Design the closure for the open end of a transformer's vent pipe. The pipe comes from the top of the oil conservator and ends facing down. It is opened only to vent the conservator or draw a vacuum; otherwise the conservator must breathe through its drying gel alone.
- The pipe's flange is 110 across and 10 thick, with four 11 holes on an 85 circle, astride the centre lines.
- A rubber gasket as wide as the flange is squeezed from 5 to 4. A steel ring inside it, 41 outside and 27 bore, sets that gap.
- The joint uses M10 x 35 bolts with nuts 8.4 high, as the breather's joint does.
- Pressure is at most 0.55 bar.
- Outdoors, -25 to 40 °C.
- It must come off and go back with ordinary spanners.
- Yearly need: 200.

A plain disc is enough: 110 across, with four 11 holes on 85 and no bore. It is laser cut from S235 plate and painted, and needs no machining, since the rubber makes up for a plate's ordinary surface.

The outside matches the pipe's flange, so the gasket is backed over its full width.

Pressure hardly loads it. As a disc held at the bolt circle it sees about 1.24 × 0.055 × 42.5² / 10² = 1.2 MPa. What bends it is the bolts, which pull 22 outside the edge of the steel ring. I therefore make it 10 thick, like the flange it meets.

That also suits the bolts. Two flanges and the gap make 24, and a 35 bolt leaves 11 for a nut of 8.4.

The model, in FreeCAD:

```python
"""Blank flange."""

from math import cos, radians, sin

import FreeCAD as App
import Part
from FreeCAD import Vector

CLEAR = {4: 4.5, 5: 5.5, 6: 6.6, 8: 9, 10: 11, 12: 14, 16: 18, 20: 22}
FLANGE_T = 10
SMALL_FLANGE = (110, 85, 4)


def holes(body, points, d, depth):
    """Round holes through the body."""
    return body.cut([Part.makeCylinder(d / 2, depth + 2, Vector(x, y, -1)) for x, y in points])


def polar(r, angle):
    return r * cos(radians(angle)), r * sin(radians(angle))


def bolt_circle(d, count):
    """Points on a circle, astride the centre lines."""
    return [polar(d / 2, 360 * (k + 0.5) / count) for k in range(count)]


size = SMALL_FLANGE
bore = 0
t = FLANGE_T
hole = CLEAR[10]

d, circle, count = size
p = Part.makeCylinder(d / 2, t)
p = holes(p, bolt_circle(circle, count), hole, t)
if bore:
    p = holes(p, [(0, 0)], bore, t)

result = p
Part.show(result)
```
